Each long side of a tracked robot's sealed hull is closed by a wall that also carries two overhung wheel axles. It covers the edge of a bent tub, 930 mm long, from 55 to 270 mm above the ground, with 45 x 45 mm slopes at its lower ends; at 362.5 mm each side of mid-length and 135 mm up, a bearing housing enters from inside with a 90 mm spigot, an O-ring centred 3.6 mm outboard of the tub's edge, and a 128 mm flange with six M6 threads on a 112 mm circle, while outside a wheel carrier has eight M6 holes at 71 mm each side of mid-length and 91, 124, 157 and 190 mm up. With 200 needed a year, each must stay watertight while an axle takes 4.5 kN at 50 mm and 1.9 kN at 100 mm outside the wall.

Two axle housings must sit square and sealed in a wall that heat will have distorted. I laser-cut the wall from 5052-H32, weld it over the tub's edges, and only then mill the two 90 mm seats.

In the same set-up a 130 mm spot face, 0.5 mm deep, gives the 128 mm flange a flat seat. A 1 mm chamfer on the inner edge leads the O-ring in without cutting it, and the ring then lies in the plain part of the bore.

The wall is 6 mm thick. Each axle puts up to 4.5 x 50 + 1.9 x 100 = 415 N·m into it, which the wide flange spreads before it reaches the welded edges. Twenty holes of 6.6 mm serve the two housings and the carrier. The hole pattern is symmetrical about mid-length, so one part fits both sides.

The part in build123d (millimetres):

```python
"""Hull side. Its inner face is at z = 0, where the housings seat on spot faces, and a chamfer leads their O-rings in."""

import math
from build123d import *

WHEELBASE = 725
AXLE_Z = 135
PIVOT_X = WHEELBASE / 2
CARRIER_BOLTS = [(x, z) for x in (-71, 71) for z in range(-44, 56, 33)]
HULL_X = 465
FLOOR_Z = 55
RIM_Z = 270
CHINE = 45
TUB_T = 4
TUB_BEND = 5
SIDE_T = 6
HOUSING_D = 90
HOUSING_CIRCLE = 112
SPOT_FACE_D, SPOT_FACE, SEAT_LEAD = 130, 0.5, 1
CLEARANCE = {3: 3.4, 4: 4.5, 5: 5.5, 6: 6.6, 8: 9, 10: 11}
UP = (Align.CENTER, Align.CENTER, Align.MIN)


def polar(r, degrees):
    return r * math.cos(math.radians(degrees)), r * math.sin(math.radians(degrees))


def bolt_circle(d, count, start=0):
    return [polar(d / 2, start + 360 * k / count) for k in range(count)]


def hull_profile(inset, top):
    """The hull's side view, inset from its outer skin, with the radii of the tub's bends."""
    slant = inset * math.tan(math.radians(22.5))
    half = [(HULL_X - CHINE - slant, FLOOR_Z + inset), (HULL_X - inset, FLOOR_Z + CHINE + slant), (HULL_X - inset, top)]
    with BuildSketch() as sketch:
        Polygon(*half, *[(-x, z) for x, z in half[::-1]], align=None)
        fillet(sketch.vertices().filter_by(lambda v: v.Y < top - 1), TUB_BEND + TUB_T - inset)
    return sketch.sketch


HOUSING_SEATS = [(end * PIVOT_X, AXLE_Z) for end in (-1, 1)]
SIDE_HOLES = [(x + dx, z + dz) for x, z in HOUSING_SEATS for dx, dz in bolt_circle(HOUSING_CIRCLE, 6)] + [(x, AXLE_Z + z) for x, z in CARRIER_BOLTS]

with BuildPart() as side:
    extrude(hull_profile(0, RIM_Z), SIDE_T)
    with Locations(*HOUSING_SEATS):
        Hole(HOUSING_D / 2)
        Cylinder(SPOT_FACE_D / 2, SPOT_FACE, align=UP, mode=Mode.SUBTRACT)
    chamfer(side.edges().filter_by(GeomType.CIRCLE).filter_by(lambda e: abs(e.radius - HOUSING_D / 2) < 0.01).group_by()[0], SEAT_LEAD)
    with Locations(*SIDE_HOLES):
        Hole(CLEARANCE[6] / 2)

result = side.part
```
